A roller that drives four flat belts turns on a fixed axle. This cap closes one end of its tube and holds the bearing.

Datum: the tube's end face.
- Tube: 38 mm outside, with a seat 35.4 mm in diameter and 16 mm deep.
- Bearing: 12 x 28 x 8 mm, sealed. The axle's shoulder places its inner side 13 mm outside the datum.
- The axle is 14 mm thick inside the roller and must not touch the cap.
- A side rail stands 27 mm outside the datum.
- Belt tension presses on the roller with 1.1 kN day and night, half of it at each end.
- About 150 turns a minute, in damp air.
- The cap must never work loose from the tube.
- 80 a year.

The belts pull even when the roller stands still, so each end carries some 560 N all the time. A plastic press fit would slowly relax under that. The cap is therefore steel: 11SMnPb30, which turns quickly, blackened and oiled against the damp.

A spigot 35.49 mm in diameter and 14 mm long presses into the 35.4 mm seat with 0.09 mm of interference. Behind it, a 44 mm collar stops against the tube's end and leaves 8 mm of wall round the bearing. The collar is 22 mm long and ends about 5 mm before the rail.

The bearing's pocket is 27.98 mm wide and 9 mm deep, a light press fit, open to the outside. Its floor lies 13 mm from the tube's end, in line with the axle's shoulder. From there a 24 mm bore runs through, 5 mm clear of the axle all round.

The model, in FreeCAD:

```python
"""Steel roller cap. Z points out of the tube, from the spigot's inner end; the tube's end face, the datum, lies at z = 14."""

import FreeCAD as App
import Part
from FreeCAD import Vector

LEAD_IN = 0.5
SPIGOT_D = 35.49
END_CAP, END_CAP_BORE = ((SPIGOT_D, 14), (44, 22)), ((24, 27), (27.94, 9))
STEEL_CAP_BORE = (END_CAP_BORE[0], (27.98, END_CAP_BORE[1][1]))


def contour(steps, lead):
    """(radius, z) along the steps of a turned piece, with a chamfer at each end; lead is negative in a bore."""
    points, z = [], 0
    for d, step in steps:
        points += [(d / 2, z), (d / 2, z + step)]
        z += step
    first, last = points[0][0], points[-1][0]
    return [(first - lead, 0), (first, abs(lead)), *points[1:-1], (last, z - abs(lead)), (last - lead, z)]


def half_section(outside, inside, lead=LEAD_IN):
    points = [Vector(r, 0, z) for r, z in contour(outside, lead) + contour(inside, -lead)[::-1]]
    return Part.Face(Part.makePolygon(points + points[:1]))


outside = END_CAP
inside = STEEL_CAP_BORE

piece = half_section(outside, inside).revolve(Vector(0, 0, 0), Vector(0, 0, 1), 360)

result = Part.makeSolid(piece.Shells[0])
Part.show(result)
```
